Three arms of square tube carry a rolling stand, and each needs a solid root so that it can be bolted to the column. This block sits inside the tube's end.

Measure from the column's face and from the tube's inside floor, in mm:

- The tube is 42 square inside, with 1 mm corner radii and 4 mm walls. Its end touches the column.
- Four M5 screws run lengthwise into the column. Looking outward, they are 13.5 left of centre at heights 16.1 and 34.1, and 13.5 right at 7.1 and 25.1. Their heads must be reachable from the tube's open end.
- Two M6 screws come up through the floor on the centreline, 14 and 38 from the column, and reach 12 into the block.
- The longest arm's castor pushes up with 120 N, 653 from the column.
- Occasional rain.
- Quantity: 600 a year.

Acetal suits this block: it doesn't rust, mills quickly and takes threads directly. At 41.2 mm square it slides into the 42 mm tube with 0.8 mm of play. Chamfers of 1 mm clear the tube's corner radii.

It is 50 mm long, which leaves 12 mm beyond the outer M6 screw. The two M6 threads are 14 mm deep for 12 mm of screw.

The long screws pass through 5.5 mm holes, so they clamp the whole block against the column and don't rely on threads in plastic. If the arm had no other support, the castor would bring 120 N × 0.653 m = 78 N·m. Pivoting on the arm's top edge, the lowest screw would then pull about 1.0 kN, which a washer under its head spreads on the acetal.

The same block serves all three arms.

The model, in FreeCAD:

```python
"""Joint block. X runs outward from the column's face, Y to the left and Z up from the block's mid-height, 20.6 above the tube's inside floor."""

import FreeCAD as App
import Part
from FreeCAD import Vector

PITCH = {3: 0.5, 4: 0.7, 5: 0.8, 6: 1}
CLEAR = {3: 3.4, 4: 4.5, 5: 5.5, 6: 6.6}
TUBE = 50
ARM_WALL = 4
BLOCK_PLAY = 0.8
BLOCK = TUBE - 2 * ARM_WALL - BLOCK_PLAY
BLOCK_CHAMFER = 1
BLOCK_THREAD = 14
JOINT_L, JOINT_SCREW_PITCH, ARM_SCREWS_X = 50, 18, (14, 38)
CORNER_AT = 13.5
SIDES = (-1, 1)

JOINT_SCREWS = [(side * CORNER_AT, (row + side / 2) * JOINT_SCREW_PITCH / 2) for side in SIDES for row in SIDES]  # staggered, to pass the next arm's


def tapped(at, d, depth):
    """A blind thread, and the tap drill's run-out beyond it."""
    pitch = PITCH[d]
    thread = Part.makeCylinder(d / 2, depth, at)
    run_out = Part.makeCylinder(round(d - pitch, 1) / 2, 3 * pitch, at + Vector(0, 0, depth))
    return thread.fuse(run_out)


def make_block(length, d, threads):
    block = Part.makeBox(length, BLOCK, BLOCK, Vector(0, -BLOCK / 2, -BLOCK / 2))
    edges = [e for e in block.Edges if abs(e.tangentAt(e.FirstParameter).z) < 0.5]
    block = block.makeChamfer(BLOCK_CHAMFER, edges)
    return block.cut([tapped(Vector(x, y, -BLOCK / 2), d, BLOCK_THREAD) for x, y in threads])


result = make_block(JOINT_L, 6, [(x, 0) for x in ARM_SCREWS_X]).cut(
    [Part.makeCylinder(CLEAR[5] / 2, JOINT_L + 2, Vector(-1, y, z), Vector(1, 0, 0)) for y, z in JOINT_SCREWS]
)
Part.show(result)
```
